This is the steered upper tube of the nose gear. Heights run along the leg from the lower bearing's underside.

Two 25 mm bearings, 7 wide, sit at 0 and 149. Collars beside them are cross-bolted with M4 at −9.3 and 165. A steering lever lies on top, up to 175.5. Inside, a spring 19 mm across pushes on a seat bolted with M4 at −359. A guide for the sliding lower leg is bolted with M5 at −675, and its lip bears on the tube's end at −725. Guide and seat will be turned to suit your bore.

With the spring fully pressed, the wheel takes 209 N, 391 mm ahead of the lower bearing. Bumps will exceed that. Steering adds up to 13 N m. It works in dew and dust, 30 times a year in production, and should be light.

Bending decides this part: 209 N × 391 mm = 82 N m at the lower bearing. A tube ground to 24.97 mm outside with a 21.4 mm bore has a section modulus of about 704 mm³, so it sees 116 MPa. Aluminium 7075-T6 yields at roughly four times that, and I keep the margin for bumps after the spring has bottomed.

One-inch drawn tube is sawn to 900.5 mm and ground, so both bearings slide on with 0.03 mm of play. The bore leaves the spring 1.2 mm of room on each side.

The four cross holes, one of 5.1 mm and three of 4.1 mm, all run sideways. The leg bends fore and aft, so with the wheel straight they lie where that stress is near zero. This matters most for the collar's hole, only 9 mm below the lower bearing. One jig drills all four. The tube is anodised, with the bearing seats masked.

The part in CadQuery (millimetres):

```python
"""Nose leg.

The solid's z runs up from the tube's lower end, which is at -725 in the brief; x is sideways.
The heights among the constants count from 85 below the lower bearing's underside.
"""

import cadquery as cq

HORN_T = 3
LEG_D = 25
LEG_BORE = 21.4
LEG_BOTTOM = -640
BLOCK_ZS = (85, 229)
BLOCK_T = 12
END_FLOAT = 0.3
COLLAR_H = 15
COLLAR_STEP = 1.5
SLIDER_TOP = -390
STRUT_BOLT = -590
SEAT_H = 14
SPRING_FITTED = 95
BLOCK_TOP = BLOCK_ZS[1] + BLOCK_T
TILLER_Z = BLOCK_TOP + COLLAR_STEP + COLLAR_H
COLLAR_ZS = (BLOCK_ZS[0] - END_FLOAT - COLLAR_STEP - COLLAR_H, TILLER_Z - COLLAR_H)
SPRING_Z = SLIDER_TOP + SEAT_H
SEAT_BOLT = SPRING_Z + SPRING_FITTED + SEAT_H / 2
LEG_L = TILLER_Z + HORN_T - LEG_BOTTOM
LEG_GROUND_D = LEG_D - 0.03  # 6805 bearings slide on
LEG_HOLES = [(STRUT_BOLT - LEG_BOTTOM, 5.1), *((z - LEG_BOTTOM, 4.1) for z in (SEAT_BOLT, *(c + COLLAR_H / 2 for c in COLLAR_ZS)))]
d = LEG_GROUND_D
wall = (LEG_GROUND_D - LEG_BORE) / 2
length = LEG_L
cross_holes = LEG_HOLES

part = cq.Workplane("XY").circle(d / 2).circle(d / 2 - wall).extrude(length)
for z, hole in cross_holes:
    part = part.cut(cq.Workplane("YZ", origin=(0, 0, z)).circle(hole / 2).extrude(d, both=True))

result = part
```
